- Foot of the insulator in an outdoor 15 kV fuse cutout. It joins the load-bearing rod to the fuse hinge and the load terminal.
- Datum: insulator axis, at the housing's lower end.
- Rod: glass-epoxy, 32 mm diameter, ending 19 mm above the datum. Water must not reach it.
- Hinge: flat seat 36 mm from the axis, held by one M8 screw 12 mm above the datum. Two upright ribs on the hinge, 14.1 mm apart and 2.8 mm deep, reach past the seat.
- Terminal: flat seat 4 mm below the datum, one M8 screw 9 mm from the axis on the side away from the hinge.
- Silicone is moulded round it to 67 mm diameter; only the ends that carry the two seats stay bare.
- Load: up to 175 N, down and inward at 27° to vertical, 41 mm out and 32 mm below the datum. The operating stick also pushes sideways. Fault recoil is still to be tested.
- 20,000 a year.

The rod can't be welded, and a thread would cut its fibres, so I crimp a steel socket on it. S355 is ductile enough to be squeezed, and forging forms the side pad in one piece with the socket.

The socket is 44 mm outside with a 6 mm wall and takes in 43 mm of rod. The side pad and its fillet reach 28 mm above the datum, so the crimping dies can close only on the 34 mm above them. The downward part of the load, 175 × cos 27° = 156 N, is spread over π × 32 × 34 = 3,420 mm², or 0.05 MPa. That leaves a large reserve for the recoil, which needs a test.

One screw alone would let a sideways push turn the hinge. The last 3 mm of the 22 mm pad therefore has two flats 14 mm apart, which fit between the hinge's ribs. The pad's centre is 3 mm above the screw.

Both M8 holes are blind. Each leaves about 7 mm of steel before the rod's socket, so no water gets in along a screw. The foot narrows to 32 mm, and the silicone closes in under the shoulder.

The model, in build123d:

```python
"""Lower fitting, drawn as crimped. Until then its socket is bored to 32.3 mm, to slip over the rod."""

from functools import cache
from build123d import *

CORE_D, CRIMP_D = 32, 44
FITTING_L = 62
FITTING_FLOOR = 19
BOSS_D, BOSS_H, PAD_D, PAD_X = 32, 4, 16, 36
LOWER_PAD, UPPER_PAD, LOWER_SCREW_X = 12, 20, -9
KEY_D, KEY_Z, KEY_FLATS, KEY_L = 22, 15, 14, 3  # the lower pad, whose flats keep the hinge from turning
FITTING_SHOULDER = [(BOSS_D / 2, 5, 3), (CRIMP_D / 2, 10, 3)]
LINK_THREAD = 6.35
UP, LOW = (Align.CENTER, Align.CENTER, Align.MIN), (Align.CENTER, Align.CENTER, Align.MAX)
RIGHT = Rot(0, 90, 0)
DOWN = Rot(180, 0, 0)
RUN_OUT = 1.6  # pitches drilled past a thread
PITCH = {5: 0.8, 6: 1, 8: 1.25, 10: 1.5, 12: 1.75, LINK_THREAD: 0.907}


def profile(*corners, plane=Plane.XZ):
    """A face through corners (x, z), or (x, z, radius)."""
    with BuildSketch() as sketch:
        Polygon(*[c[:2] for c in corners], align=None)
        for x, z, radius in (c for c in corners if len(c) == 3):
            fillet(sketch.vertices().sort_by_distance((x, z, 0))[0], radius)
    return plane * sketch.sketch


def drill(holes):
    """Each hole is (place, diameter, depth) or, if tapped, (place, diameter, depth, pitch); it runs down the place's -z."""
    for place, d, depth, *pitch in holes:
        with Locations(place):
            Cylinder(d / 2, depth, align=LOW, mode=Mode.SUBTRACT)
            if pitch:
                Cylinder((d - pitch[0]) / 2, depth + RUN_OUT * pitch[0], align=LOW, mode=Mode.SUBTRACT)


def tapped(place, d, depth):
    return place, d, depth, PITCH[d]


SIDE_TAP = {z: tapped(Pos(PAD_X, 0, z) * RIGHT, 8, 12) for z in (LOWER_PAD, UPPER_PAD)}
END_TAP = {LOWER_PAD: tapped(Pos(LOWER_SCREW_X, 0, -BOSS_H) * DOWN, 8, 14), UPPER_PAD: tapped(Pos(0, 0, -BOSS_H) * DOWN, 10, 15.5)}


def pad(pad_z):
    """The axis and the diameter of a fitting's side pad."""
    z, d = (KEY_Z, KEY_D) if pad_z == LOWER_PAD else (pad_z, PAD_D)
    return Pos(0, 0, z) * RIGHT, d


@cache
def make_fitting(pad_z, solid=False, bore=CORE_D):
    axis, d = pad(pad_z)
    with BuildPart() as fitting:
        revolve(profile((0, -BOSS_H), (BOSS_D / 2, -BOSS_H), *FITTING_SHOULDER, (CRIMP_D / 2, FITTING_L), (0, FITTING_L), plane=Plane.YZ), Axis.Z)
        with Locations(axis):
            Cylinder(d / 2, PAD_X, align=UP)
        fillet(fitting.edges(Select.NEW), 2)
        if not solid:
            drill([(Pos(0, 0, FITTING_L), bore, FITTING_L - FITTING_FLOOR), SIDE_TAP[pad_z], END_TAP[pad_z]])
            if pad_z == LOWER_PAD:
                with Locations([(PAD_X, way * (KEY_FLATS + KEY_D) / 2, KEY_Z) for way in (1, -1)]):
                    Box(2 * KEY_L, KEY_D, KEY_D, mode=Mode.SUBTRACT)
    return fitting.part


result = make_fitting(LOWER_PAD)
```
